A toy quadcopter's propeller must come off its shaft with a screwdriver, yet stay on at 7 mN m and 0.52 N of lift; this piece, 200,000 a year, joins the two. Taking the top of the shaft's upper bush as zero, the shaft is 1.97 mm thick up to 0.2 mm, tapers to a knurled 1.8 mm by 0.5 mm and ends at 6.9 mm, and the piece must stop 0.2 mm above the bush, inside a fixed cup of 7.2 mm bore that ends at 3.5 mm. The propeller sits at 3.8 mm on a bore of 3.82 mm, 12 mm deep and slightly tapered, with a flat 1.51 mm off the axis above 7.1 mm; a 1.4 mm screw enters through that flat at 8.5 mm.

The shaft's end makes a good stop, so the bore is blind and bottoms on it. That puts the lower face 0.2 mm above the bush each time, however hard the piece is pressed. The bore is 1.76 mm on the 1.8 mm knurl.

Acetal slides well should the lower face touch the bush, and it holds a thread-forming screw. It is moulded, parted at the collar, with one slide for the cross hole.

The 6.2 mm collar gives the propeller its seat and clears the cup by about 0.5 mm a side. Above it a 3.7 mm stem fills the propeller's bore with 0.06 mm of play a side. It stays round while the shaft is inside, which leaves about 1 mm of wall. Above the shaft's end it has a flat that carries torque and sets the propeller's angle. The 1.1 mm screw hole crosses there, clear of the steel. A 0.3 mm chamfer leads the propeller on.

The model, in build123d:

```python
"""Propeller adapter, upright on the shaft's axis. The top of the upper bush, the brief's zero, is at z = 10.7."""

import math
from build123d import *

DRAFT, FINE_DRAFT = 1.0, 0.6  # degrees: under the collar; on the stem and its flat
PILOT_D = 1.1
GEAR_HUB_D = 5
SHAFT_D = 2
SHAFT_TOP = 17.6
SHAFT_END_D = 1.8
ADAPTER_Z, ADAPTER_COLLAR_D, ADAPTER_D = 10.9, 6.2, 3.7  # its bore bottoms on the shaft, which leaves 0.2 over the bush
ADAPTER_FLAT, ADAPTER_TOP = 1.45, 25
KNURL_PRESS = 0.04
PROP_SEAT = 14.5
PROP_SCREW_Z = 19.2


def tan(degrees):
    return math.tan(math.radians(degrees))


def post(d, z0, z1, at=(0, 0), draft=DRAFT):
    """A round boss or pin of diameter d at z0, which narrows toward z1; a negative draft widens it."""
    plane = Plane((*at, z0), z_dir=(0, 0, 1 if z1 > z0 else -1))
    if not draft:
        return Solid.make_cylinder(d / 2, abs(z1 - z0), plane)
    return Solid.make_cone(d / 2, d / 2 - abs(z1 - z0) * tan(draft), abs(z1 - z0), plane)


def block(x0, x1, y0, y1, z0, z1, draft=0):
    """A rib or pocket of these sizes at z0, which narrows toward z1; a negative draft widens it."""
    (x0, x1), (y0, y1), less = sorted((x0, x1)), sorted((y0, y1)), abs(z1 - z0) * tan(draft)
    if not draft:
        return Solid.make_box(x1 - x0, y1 - y0, abs(z1 - z0), Plane((x0, y0, min(z0, z1))))
    rings = [Wire.make_polygon([(x0 + e, y0 + e, z), (x1 - e, y0 + e, z), (x1 - e, y1 - e, z), (x0 + e, y1 - e, z)])
             for z, e in ((z0, 0), (z1, less))]
    return Solid.make_loft(rings, ruled=True)


def rod(d, start, end):
    return Solid.make_cylinder(d / 2, (Vector(end) - Vector(start)).length, Plane(start, z_dir=Vector(end) - Vector(start)))


def keyed_stem(grow, z1):
    """The adapter's stem: round where the shaft is in it, and above that with a flat toward the cross screw."""
    with BuildPart() as stem:
        add(post(ADAPTER_D + 2 * grow, PROP_SEAT, z1, draft=FINE_DRAFT))
        add(block(-3, 3, -4, -ADAPTER_FLAT - grow, SHAFT_TOP + 4 * grow, z1 + 1, -FINE_DRAFT), mode=Mode.SUBTRACT)
    return stem.part


with BuildPart() as adapter:
    add(post(ADAPTER_COLLAR_D, PROP_SEAT, PROP_SEAT - 1, draft=0))
    add(post(GEAR_HUB_D - 0.6, PROP_SEAT - 1, ADAPTER_Z))
    add(keyed_stem(0, ADAPTER_TOP))
    chamfer(adapter.faces().sort_by(Axis.Z)[-1].edges(), 0.3)
    add([post(SHAFT_END_D - KNURL_PRESS, ADAPTER_Z, SHAFT_TOP, draft=0), post(SHAFT_D + 0.4, ADAPTER_Z, ADAPTER_Z + 0.4, draft=45)],
        mode=Mode.SUBTRACT)
    add(rod(PILOT_D, (0, -3, PROP_SCREW_Z), (0, 3, PROP_SCREW_Z)), mode=Mode.SUBTRACT)

result = adapter.part
```
